Design the lower half of the rigid tube that encloses a pulsing soft valve in a pool cleaner. Heights run up the tube axis from this part's lower end. The frame's socket holds it from 4 to 26 mm, with a bore of 38.8 mm widening to 39.2 mm; one side has a groove 12.6 mm wide that reaches 21.6 mm from the axis, 50 degrees from the working position. The valve's flange, 38 mm across, is drawn against the lower end, and its ribs, 35.8 mm across, seal inside with 0.6 mm of squeeze a side. Further up the valve is up to 39 mm wide and needs free water round it. The upper housing plugs in from 72 to 87 mm with a 46.5 mm spigot, which has three small barbs a side at 7.5 mm pitch, centred 82 mm up. As the tube goes in, one side's barbs stand 92 degrees anticlockwise of the groove, seen from above. Expect 60 N jolts up the axis, and up to 18 N m of bending at the socket's top when someone leans on the cleaner. It must come out without tools. Chlorinated water; 40,000 a year.

The socket's groove suggests the lock: a lug 12 mm wide passes down it, and a 50 degree turn brings it under the socket's end. It overlaps the bore's edge by 1.9 mm over about 8 mm, so a 60 N jolt bears at 60 / 15 = 4 MPa.

The spigot has the socket's own taper with 0.1 mm of play, so it goes in easily and fits along its whole length. At the socket's top it is 39 mm outside and 35 mm inside. Even if this tube took all 18 N m, the stress would be about 9 MPa, well inside what ASA carries.

The mouth's bore is 34.6 mm, which squeezes the valve's ribs by up to 0.6 mm a side. Above the socket the tube flares to a 46.6 mm seat for the upper housing. Three windows on each side take its barbs, which fix its angle while adhesive sets in the lap.

It is injection moulded between two mould halves, with a long core from above and a short one for the mouth.

The part in FreeCAD (millimetres):

```python
"""Inlet housing. z = 0 is its lower end. A station is a distance up the tube's axis, 5 mm more than the height above that end."""

import math
import FreeCAD as App
import Part
from FreeCAD import Vector

CORE_DRAFT = 0.5
SOCKET_STATION = 31
SOCKET_BORE_R, MOUTH_STATION = 19.6, 5
LEDGE_STATION = 9
CATCH_PLAY = 0.2  # between the lug and the socket's end
INLET_R, INLET_FLARE_STATION, BULGE_R, BULGE_STATION, INLET_END_STATION = 21, 44, 25.5, 70, 92
BARBS, BARB_STATION, BARB_PITCH, BARB_W, BARB_L, HOUSING_TURN = 3, 87, 7.5, 3.6, 2.6, 42
BEAD_STATIONS, BEAD_SPAN, BEAD_W, BEAD_H = (40, 44.5, 49), 32, 1.4, 0.4  # grip beads over the socket
HOUSING_WALL = 2.4
INLET_BORE_R = 17.3
JOINT_R = 23.3
SPIGOT_PLAY, SHOULDER_PLAY, MOUTH_LUG_R, MOUTH_LUG_W = 0.1, 0.5, 21.3, 12
BAYONET_TURN = 50


def slope(degrees):
    return math.tan(math.radians(degrees))


def half_section(points, origin=0):
    """The face of (radius, station) points, for a revolve about z; a third number rounds that corner. origin is the station of z = 0."""
    corners = [Vector(p[0], 0, p[1] - origin) for p in points]
    bends = []  # each corner's start, middle and end
    for i, corner in enumerate(corners):
        if len(points[i]) == 3:
            radius = points[i][2]
            back = (corners[i - 1] - corner).normalize()
            ahead = (corners(i + 1) if callable(corners) else corners[(i + 1) % len(corners)]) - corner
            ahead.normalize()
            half = back.getAngle(ahead) / 2
            inward = (back + ahead).normalize()
            reach = radius / math.tan(half)
            bends.append((corner + back * reach, corner + inward * (radius / math.sin(half) - radius), corner + ahead * reach))
        else:
            bends.append((corner, corner, corner))
    edges = []
    for i, (start, middle, end) in enumerate(bends):
        edges.append(Part.LineSegment(bends[i - 1][2], start).toShape())
        if len(points[i]) == 3:
            edges.append(Part.Arc(start, middle, end).toShape())
    return Part.Face(Part.Wire(edges))


def turned(points, origin=0):
    return half_section(points, origin).revolve(Vector(0, 0, 0), Vector(0, 0, 1), 360)


def socket_bore(station):
    return SOCKET_BORE_R - (SOCKET_STATION - station) * slope(CORE_DRAFT)


def inlet_bell(grow=0):
    """The inlet housing's wall: a spigot that fills the socket's taper, a flare, and a seat for the outlet housing."""
    mouth_r, shoulder = socket_bore(MOUTH_STATION) - SPIGOT_PLAY, SOCKET_STATION + SHOULDER_PLAY
    outside = [(mouth_r - 0.4, MOUTH_STATION), (mouth_r, MOUTH_STATION + 0.6), (SOCKET_BORE_R - SPIGOT_PLAY, shoulder, 0.8), (INLET_R + grow, shoulder + 0.05), (INLET_R + grow, INLET_FLARE_STATION, 30),
               (BULGE_R + grow, BULGE_STATION, 30), (BULGE_R + grow, INLET_END_STATION - 2), (BULGE_R - 0.9, INLET_END_STATION)]
    inside = [(JOINT_R + 0.5, INLET_END_STATION), (JOINT_R + 0.17, INLET_END_STATION - 1.2), (JOINT_R, BULGE_STATION + 0.3, 30), (INLET_R - HOUSING_WALL, INLET_FLARE_STATION + 0.3, 30),
              (INLET_R - HOUSING_WALL - 0.1, SOCKET_STATION + 7), (INLET_BORE_R + 0.24, SOCKET_STATION + 2), (INLET_BORE_R, MOUTH_STATION + 0.6), (INLET_BORE_R + 0.4, MOUTH_STATION)]
    return turned(outside + inside, MOUTH_STATION)


def window_outline(x, y, z, grow=0):
    w, l = BARB_W / 2 + grow, BARB_L / 2 + grow
    return Part.makePolygon([Vector(x, y - w, z - l), Vector(x, y + w, z - l), Vector(x, y + w, z + l), Vector(x, y - w, z + l), Vector(x, y - w, z - l)])


def make_inlet_housing():
    # The lug passes down the socket's groove and turns in under its end, where it takes the jolts and the hose's pull
    root, catch = INLET_BORE_R + 1, LEDGE_STATION - CATCH_PLAY - MOUTH_STATION
    lug = turned([(root, 0), (MOUTH_LUG_R - 0.6, 0), (MOUTH_LUG_R, 0.6), (MOUTH_LUG_R, catch), (root, catch)])
    flank = [(MOUTH_LUG_W / 2, -1), (MOUTH_LUG_W / 2, catch - 0.6), (MOUTH_LUG_W / 2 - 2.5, catch + 0.2)]
    outline = [Vector(0, y, z) for y, z in flank + [(-y, z) for y, z in reversed(flank)]]
    sector = Part.Face(Part.makePolygon(outline + outline[:1])).extrude(Vector(BULGE_R, 0, 0))
    sector.rotate(Vector(0, 0, 0), Vector(0, 0, 1), -HOUSING_TURN - BAYONET_TURN)
    lug = lug.common(sector)

    # The beads are rooted halfway into the wall
    core = Part.makeCylinder(INLET_R - HOUSING_WALL / 3, INLET_END_STATION)
    bars = [Part.makeBox(BEAD_SPAN, 2 * BULGE_R, BEAD_W, Vector(-BEAD_SPAN / 2, -BULGE_R, station - MOUTH_STATION - BEAD_W / 2)) for station in BEAD_STATIONS]
    bell = inlet_bell(BEAD_H)
    beads = [solid for bar in bars for solid in bar.common(bell).cut(core).Solids]

    housing = inlet_bell().fuse([lug] + beads).removeSplitter()

    # Three windows a side, for the outlet housing's barbs
    windows = []
    for way in (1, -1):
        for i in range(BARBS):
            y, z = (i - (BARBS - 1) / 2) * BARB_PITCH, BARB_STATION - MOUTH_STATION
            near = window_outline(way * (JOINT_R - 4), y, z)
            far = window_outline(way * (JOINT_R + 4), y, z, 8 * slope(1))
            windows.append(Part.makeLoft([near, far], True, True))
    return housing.cut(windows).removeSplitter()


result = make_inlet_housing()
Part.show(result)
```
